A two-blade rotor rocks like a seesaw, up to 6.6° each way once a turn, on a pin across its hub. The pin runs in two PTFE-lined bushes of 18 mm bore, each 9 mm long, with outer flange faces 32 mm apart, and a 12 mm blade spindle passes through its middle at right angles, bonded in place; a cap 22 mm across, with a hole for an M4 screw, closes each end and keeps the pin from sliding out. It carries 373 N of lift and up to 39 N m of drive torque about the mast, in rain and chemical spray. The maker needs 100 a year.

The torque loads the bushes far more than the lift does. Leaving out their flanges, their middles are 22 mm apart, so each takes 39 / 0.022 = 1,770 N, or about 1,770 / (18 × 8) = 12 MPa. A lined bush bears that if the pin is hard and smooth, so I turn the pin from 42CrMo4, harden it, grind it to 17.92 mm and bring it to 17.97 mm with 0.025 mm of chemical nickel all round.

It is 32.1 mm long, 0.1 mm more than the flanges span. The caps therefore tighten on the pin and not on the bushes, and the pin stays free to rock.

The cross bore is 12.03 mm, reamed in a jig, with room for a film of bonding compound. It leaves 3 mm of steel on each side and ends before the bushes begin. The M4 threads in the ends are 6.2 mm deep, so their drill holes stop short of the cross bore. The nickel covers the running faces as well as the ends, because rust there would roughen the pin and wear out the bushes' lining. Only the cross bore and the threads are masked.

CAD program (FreeCAD, mm):

```python
"""Teeter pin."""

import FreeCAD as App
import Part
from FreeCAD import Vector

TEETER_BUSH = (18, 20, 8, 1)
HUB_BODY = (20, 15)
Y = Vector(0, 1, 0)
Z = Vector(0, 0, 1)
SIDES = (-1, 1)
COARSE = {3: 0.5, 4: 0.7, 5: 0.8, 6: 1, 8: 1.25, 10: 1.5}
CORE = {3: 2.5, 4: 3.3, 5: 4.2, 6: 5, 8: 6.8, 10: 8.5}
LEAD_IN = 0.4
SLIP = 0.03


def boss(d, point, way, length):
    return Part.makeCylinder(d / 2, length, point, way)


def tapped(m, point, way, depth):
    """Blind threads; the core hole runs three pitches on."""
    return boss(m, point, way, depth).fuse(boss(CORE[m], point, way, depth + 3 * COARSE[m]))


TEETER_HALF = HUB_BODY[1] + TEETER_BUSH[3] + 0.05


def make_teeter_pin():
    """The spindle passes through it; its ends rock in two bushes, which carry lift and drive torque at 12 MPa"""
    pin = boss(TEETER_BUSH[0] - SLIP, Vector(0, 0, -TEETER_HALF), Z, 2 * TEETER_HALF)
    pin = pin.makeChamfer(LEAD_IN, [e for e in pin.Edges if isinstance(e.Curve, Part.Circle)])
    pin = pin.cut(boss(12 + SLIP, Vector(0, -TEETER_BUSH[0], 0), Y, 2 * TEETER_BUSH[0]))
    for s in SIDES:
        pin = pin.cut(tapped(4, Vector(0, 0, s * TEETER_HALF), Vector(0, 0, -s), 6.2))
    return pin


result = make_teeter_pin()
Part.show(result)
```
